A 125 kHz card reader sits in the floor of a small indoor vehicle and reads coded cards that lie on the ground. Please design what carries it.

Take the reader's middle, on the underside of the aluminium chassis plate, as datum. That underside is 19 above the ground. The plate has a window there: 83 to each side, 71 ahead, 45 behind. The reader is 80 across, 50 fore and aft and 14 high, and weighs 70 g. Its underside belongs at the datum's level, and has two M4 threads, 8 deep, 30 either side of the middle. The chassis plate offers two M3 threads, 92 either side.

Whatever goes below the reader lies between it and the cards, and must let its field through. Keep everything, screw heads included, at least 10 above the ground. Yearly need: 150.

The carrier spans a 166 wide window and lies right in the reader's field, so metal is out. I choose a flat strip of acetal, 3 thick, cut by laser: it lets the field pass, needs no tool and doesn't mind wet floors.

It is 200 long, so 17 rests under the chassis plate on each side. It is 50 wide, like the reader. Two 3.4 holes at 92 take the M3 screws into the plate, 9 outside the window's edge. Two 4.5 holes at 30 take the reader's M4 screws from below.

The underside comes to 16 above the ground. Low button heads of about 2 still leave almost 14, against the 10 asked. With 70 g to carry, 3 is stiff enough without ribs. The corners are rounded to 8.

The part in build123d (millimetres):

```python
"""Reader plate."""

from build123d import *

PLATE_T = 3
READER_PLATE = (200, 50)
READER_SCREW_X = (30, 92)
CLEAR = {3: 3.4, 4: 4.5, 5: 5.5, 6: 6.6, 8: 9}


def pierce(*rows):
    """Round holes in the sketch that is being drawn: (places, diameter), ..."""
    return [Pos(x, y) * Face(Wire.make_circle(d / 2)) for spots, d in rows for x, y in spots]


with BuildPart() as plate:
    with BuildSketch():
        RectangleRounded(*READER_PLATE, 8)
        add(pierce(*[([(x, 0), (-x, 0)], CLEAR[d]) for x, d in zip(READER_SCREW_X, (4, 3))]), mode=Mode.SUBTRACT)
    extrude(amount=-PLATE_T)

result = plate.part
```
